The suction head of a sack-handling robot slides on two vertical rods, each 25.4 mm thick. Each rod runs in two bought ball bushes, 39.69 mm outside and 57.15 mm long, and your part holds both in line.

It stands on a flat plate 19.05 mm thick, whose top is the datum. The lower bush projects 14 mm into a fitted seat in that plate. Four M5 x 30 screws come up through the plate on a 51 mm circle, at 45° to the main axes. An air cylinder stands beside it, its face 62.5 mm from the rod's axis. Opposite the cylinder, a cross member of the frame stands on the same plate, 90 mm high, its face 33 mm from the rod's axis. The part may be up to 200 mm high, because the fully lowered rod ends 198 mm above the datum.

In a hard swing, head and sack load each guide with 130 N m and 190 N sideways. A bush takes 1.6 kN. Two per robot make 400 a year.

Bush spacing decides the length. At 195 mm, the upper bush ends 3 mm below the lowered rod's end, and the bushes' middles are about 152 mm apart. The upper bush then takes 130 / 0.152 = 860 N and the lower one about 1,050 N, within 1.6 kN. In a housing 130 mm long the lower one would take about 1,690 N, which is too much.

I turn it from thick 6061-T6 tube, 63.5 mm outside, which leaves about 31 mm to the cylinder, but only 1.25 mm to the cross member. Both seats are bored to 39.72 mm; the 0.03 mm of play is filled with retaining compound. Between them the bore stays at 31.75 mm, which clears the rod and gives the upper bush a shoulder.

The lower seat is only 43.65 mm deep, half a millimetre more than it has to be. The bush is bonded that far short of the shoulder, so it stands out by 14 mm and centres the housing in the plate. The four M5 threads in the lower face then only clamp. They take the 11 mm of screw that comes through.

CAD program (build123d, mm):

```python
"""Bush housing."""

import math
from typing import NamedTuple
from build123d import *

class Holes(NamedTuple):
    """Like holes, drilled into the plane "on" against its normal. d is the thread's size if they are tapped."""

    on: Plane
    at: list
    d: float
    depth: float
    tapped: float = 0
    reamed: bool = False
    pitch: float = 0


def polar(radius, degrees, about=(0, 0)):
    return about[0] + radius * math.cos(math.radians(degrees)), about[1] + radius * math.sin(math.radians(degrees))


def circle_of(across, count, first=0):
    return [polar(across / 2, first + 360 * k / count) for k in range(count)]


def facing(way, origin, x_dir=None):
    """The plane through origin that looks along a named axis."""
    normal = Vector(*((axis == way[1]) * (1 if way[0] == "+" else -1) for axis in "XYZ"))
    return Plane(origin, x_dir or ((0, 1, 0) if way[1] == "X" else (1, 0, 0)), normal)


def below(z):
    """Looks down; its coordinates are x and -y."""
    return facing("-Z", (0, 0, z))


MIDDLE = [(0, 0)]
PITCH = {3: 0.5, 4: 0.7, 5: 0.8, 6: 1, 8: 1.25, 10: 1.5, 12: 1.75, 16: 2, 20: 2.5, 24: 3}
LEAD_IN = 1
BUSH = (39.69, 57.15)  # ball bush for a 1 inch shaft
BUSH_HOUSING, BUSH_PILOT = (63.5, 195, 51), 14  # diameter, length, bolt circle; the lower bush stands so far into the guide plate


def rod(d, z0, z1, at=MIDDLE, on=Plane.XY, mode=Mode.ADD):
    add([on * Solid.make_cylinder(d / 2, abs(z1 - z0), Plane((x, y, min(z0, z1)))) for x, y in at], mode=mode)


def bore(d, z0, z1, at=MIDDLE, on=Plane.XY):
    rod(d, z0, z1, at, on, Mode.SUBTRACT)


def outline(corners, radius=0):
    """A face inside corners (x, y), or (x, y, radius) where a corner has a radius of its own."""
    with BuildSketch() as sketch:
        with BuildLine():
            Polyline([c[:2] for c in corners], close=True)
        make_face()
        for corner in corners:
            if r := corner[2] if len(corner) > 2 else radius:
                fillet(sketch.vertices().sort_by_distance((*corner[:2], 0))[0], r)
    return sketch.sketch.face()


def turned(profile, on=Plane.XY, mode=Mode.ADD):
    """Revolves corners (diameter, z), or (diameter, z, radius), about the plane's normal."""
    face = Plane.XZ * outline([(d / 2, *rest) for d, *rest in profile])
    revolve(on * face, Axis(on.origin, on.z_dir), mode=mode)


def core_size(holes):
    return round(holes.d - (holes.pitch or PITCH[holes.d]) + 0.001, 1) if holes.tapped else holes.d


def drill(*groups):
    for holes in groups:
        core = core_size(holes)
        thread = [(holes.d, -holes.tapped), (core, -holes.tapped)] if 0 < holes.tapped < holes.depth else []
        wall = core if thread else holes.d
        with BuildPart() as hole:
            turned([(0, 0), (holes.d, 0), *thread, (wall, -holes.depth), (0, -holes.depth - 0.3 * core)])
        add([holes.on * (Pos(x, y) * hole.part.solid()) for x, y in holes.at], mode=Mode.SUBTRACT)


def tapped(on, at, d, length):
    """Blind threads for screws that go in by length."""
    return Holes(on, at, d, length + 5 * PITCH[d], length + 2 * PITCH[d])


def machine(cuts):
    for cut in cuts:
        if isinstance(cut, Holes):
            drill(cut)
        elif cut.fit:
            for x, y in cut.at:
                turned([(0, 0), (cut.d, 0), (cut.d, cut.height - LEAD_IN), (cut.d + 2 * LEAD_IN, cut.height), (0, cut.height)], Plane(cut.on.location * Pos(x, y)), Mode.SUBTRACT)
        else:
            bore(cut.d, 0, cut.height, cut.at, cut.on)


BUSH_SEAT = BUSH[0] + 0.03


def bush_housing_profile():
    (across, length, _), seat = BUSH_HOUSING, BUSH_SEAT
    low, high = BUSH[1] - BUSH_PILOT + 0.5, length - BUSH[1]
    return [(seat + 2, 0), (across, 0), (across, length), (seat + 2, length), (seat, length - 1), (seat, high), (across / 2, high), (across / 2, low), (seat, low), (seat, 1)]


def bush_housing_holes():
    return [tapped(below(0), circle_of(BUSH_HOUSING[2], 4, 45), 5, 11)]


profile = bush_housing_profile()
cuts = bush_housing_holes()

with BuildPart() as piece:
    turned(profile)
    machine(cuts)

result = piece.part
```
